Two side arms push a breaker module on and off its bus through a link each, and they need a tie near the links so that they move together even if the hand pulls off-centre. The arms' inner faces are 127 mm apart, and an M5 screw enters each from inside on a common axis at y 121, z 159 (mm from the unit's front and underside, module withdrawn). The hand pulls or pushes the frame with up to 200 N, fore and aft. Plugged in, the frame stands 24.6 mm further back, and the breaker's face is then at y 166, and the front edge of the insulating sheet beside its left flank, which crosses the tie's height between the arms, at y 162.2; the toggle's linkage below reaches z 120. Dry indoor air, moved by hand; 3,000 a year.

What the tie must resist is one arm running ahead of the other, which bends it in the horizontal plane. So its web is a strip lying flat, 24 mm wide in the direction of the pull and 2.5 mm thick. Its section modulus that way is 240 mm³ (2.5 x 24² / 6), against 25 mm³ if the same strip stood on edge.

Both ends turn up as ears whose outer faces are 127 mm apart and lie flat on the arms. Each has a 5.3 mm hole for its M5 screw, and its full 24 mm width bears on the arm to keep the corner square.

The web's underside is at z 137.5, which leaves 17 mm above the toggle's linkage. Plugged in, its rear edge is at y 158.6, some 7 mm before the breaker's face and 3.5 mm before the insulating sheet's edge.

Two bends in laser-cut DC01 need no tooling of their own at 3,000 a year. The part is zinc plated.

CAD program (OpenSCAD, mm):

```openscad
// Cross tie.

$fn = 96;

LINK = 2.5;
LINK_HOLE = 5.3;
PAN_HALF = 66;
LINK_FRONT = [121, 159];
TIE_Y = [110, 134];
TIE_Z = 137.5;
EAR_TOP = 167;

eps = 0.01;

// A rectangle in (x, z) with its two lower corners rounded.
module trough(half, bottom, top, r) {
    hull() {
        for (side = [-1, 1])
            translate([side * (half - r), bottom + r])
                circle(r);
        translate([-half, bottom + r])
            square([2 * half, top - bottom - r]);
    }
}

// The section of the sheet, bent with an inside radius of one thickness.
module bent() {
    half = PAN_HALF - LINK;
    difference() {
        trough(half, TIE_Z, EAR_TOP, 2 * LINK);
        trough(half - LINK, TIE_Z + LINK, EAR_TOP + eps, LINK);
    }
}

difference() {
    translate([0, TIE_Y[1], 0])
        rotate([90, 0, 0])
            linear_extrude(TIE_Y[1] - TIE_Y[0])
                bent();
    translate([-PAN_HALF, LINK_FRONT[0], LINK_FRONT[1]])
        rotate([0, 90, 0])
            cylinder(d = LINK_HOLE, h = 2 * PAN_HALF);
}
```
